Design the piece that lets a pilot fit a 0.25 kg gimbal camera to a drone by hand. Datum: top face of the pan motor, on its axis; angles from +x; mm.

- Motor: 20 in diameter, two M2 threads at x ±7.5. From 6.8 below the top face its lower part turns and must not be touched.
- Socket plate: from z 1.4 to 4.0. Its hole is 20.2, with three slots out to 23.6: 48 degrees wide centred at 140, and 34 wide at 260 and 20.
- After entering, the piece turns back 50 degrees. Foam then presses down on it with 25 N.
- Turning takes 0.3 N m, with at most 12 N from each of two fingers.
- It must enter one way only.
- A slip ring passes down the middle: 5.5 in diameter, with a 9 flange, 1.2 thick, flush with the top at z 6.
- 20,000 a year, outdoors.

Lugs, screw seats and finger grips in one small, stiff piece suit die-casting. In A380 it comes to size without machining.

Three lugs stand out to 11.6 mm radius, from z 4 to 6, just above the plate. One is 44 degrees wide and the others 30. The wide one cannot enter the 34 degree slots, so the camera fits one way only. With the foam and a 3 g jolt they carry 25 + 7 = 32 N, about 11 N each.

Two wings reach out to 19 mm radius below the plate. Pressed at about 15 mm, each needs 0.3 / (2 × 0.015) = 10 N, or 8 N at the tips. They hang 6 mm down beside the motor for a good grip and end above its turning part.

The bore is stepped for the slip ring and its flange. Pockets sink the two motor screws to a 2.5 mm floor. Two slides in the die form the band between wings and lugs.

The model, in build123d:

```python
"""Coupling plug. Three lugs, one longer, so that it enters one way only; two wings beside the pan motor turn it with 10 N on each, or 8 N at their tips"""

import math
from build123d import *

UP = (0, 0, 1)
DOWN = (0, 0, -1)
RIGHT = (1, 0, 0)
AFT = (0, 1, 0)
FORE = (0, -1, 0)
SIDES = (1, -1)
CUT = Mode.SUBTRACT
CORNERS = [(1, -1), (1, 1), (-1, 1), (-1, -1)]  # front right, rear right, rear left, front left
DRAFT = 0.6
CAST_DRAFT = 1.5
BAR_H = 2.6
PLATE_Z = 170.7
LUGS = [(90, 44), (210, 30), (330, 30)]
PLUG_R = 10
LUG_R = 11.6
WING_R, WING_DROP, WING_T = 19, 6, 3  # finger wings of the coupling, under the socket plate
PAN_Z = 158
SERVO_D = 20
SERVO_H = 10
SERVO_PCD = 15
EAR_T = 2.5


def seat(at, way, across=None):
    """The place at a point whose z runs along way."""
    return Plane(at, x_dir=across or (AFT if way[0] else RIGHT), z_dir=way).location


def slope(length, angle=DRAFT):
    return length * math.tan(math.radians(angle))


def outline(points, r=0):
    """A face in the XY plane, its corners rounded."""
    points = list(points)
    if sum(a[0] * b[1] - a[1] * b[0] for a, b in zip(points, points[1:] + points[:1])) < 0:
        points.reverse()
    face = Face(Wire.make_polygon(points))
    return face.fillet_2d(r, face.vertices()) if r else face


def oblong(w, h, r=0):
    return outline([(sx * w / 2, sy * h / 2) for sx, sy in CORNERS], r)


def taper(face, place, length, draft=DRAFT):
    """A face extruded from a place, narrowing by its draft."""
    return place * (Solid.extrude_taper(face, (0, 0, length), draft) if draft else Solid.extrude(face, (0, 0, length)))


def pad(at, way, w, h, length, r=0, draft=DRAFT):
    """An oblong boss, rib or pocket that narrows along its way."""
    if not draft:
        return taper(oblong(w, h, r), seat(at, way), length, 0)
    less = slope(length, draft)
    body = Solid.make_wedge(w, length, h, less, less, w - less, h - less, Plane((-w / 2, h / 2, 0), x_dir=RIGHT, z_dir=FORE))
    corners = body.edges().group_by(Axis.Z)[1]
    return seat(at, way) * (body.fillet(min(r, min(w, h) / 2 - less - 0.05), corners) if r else body)


def rod(at, way, d, length):
    return Solid.make_cylinder(d / 2, length, Plane(at, z_dir=way))


def turned(profile, angle=360, start=0):
    """A profile of (radius, z) revolved about z."""
    return Rot(Z=start) * Solid.revolve(Face(Wire.make_polygon([(r, 0, z) for r, z in profile])), angle, Axis.Z)


def ring(bore, d, z0, z1, angle=360, start=0):
    return turned([(bore / 2, z0), (d / 2, z0), (d / 2, z1), (bore / 2, z1)], angle, start)


LUG_T = 2
PLUG_H = PLATE_Z + BAR_H / 2 + LUG_T - PAN_Z - SERVO_H
WING_TOP = PLUG_H - LUG_T - BAR_H - 0.2

skirt = SERVO_D / 2 + 0.1
with BuildPart() as wing:
    add(turned([(skirt - 1, WING_TOP), (skirt + 2, WING_TOP), (skirt + 1.8, -WING_DROP), (skirt + 0.2, -WING_DROP), (skirt, 0), (skirt - 1, 0)]))
    add(pad((WING_R, 0, WING_TOP), DOWN, 2 * WING_R, 11, WING_TOP + WING_DROP, 0, CAST_DRAFT), mode=Mode.INTERSECT)
    add(pad(((skirt + 0.5 + WING_R) / 2, 0, WING_TOP), DOWN, WING_R - skirt - 0.5, WING_T, WING_TOP + WING_DROP, 1, CAST_DRAFT))
with BuildPart() as plug:
    add([Rot(Z=turn) * wing.part for turn in (0, 180)])
    add(turned([(2.85, 0), (PLUG_R - 0.1, 0), (PLUG_R, WING_TOP), (PLUG_R, PLUG_H), (4.55, PLUG_H), (4.55, PLUG_H - 1.2), (4, PLUG_H - 1.2), (3.8, 1), (2.85, 1)]))
    add([ring(2 * PLUG_R - 1, 2 * LUG_R, PLUG_H - LUG_T, PLUG_H, width, angle - width / 2) for angle, width in LUGS])
    for s in SIDES:
        add([pad((s * (SERVO_PCD / 2 + 1.8), 0, PLUG_H), DOWN, 8.2, 4.6, PLUG_H - EAR_T, 2, 2), rod((s * SERVO_PCD / 2, 0, 0), UP, 2.5, EAR_T)], mode=CUT)

result = plug.part
```
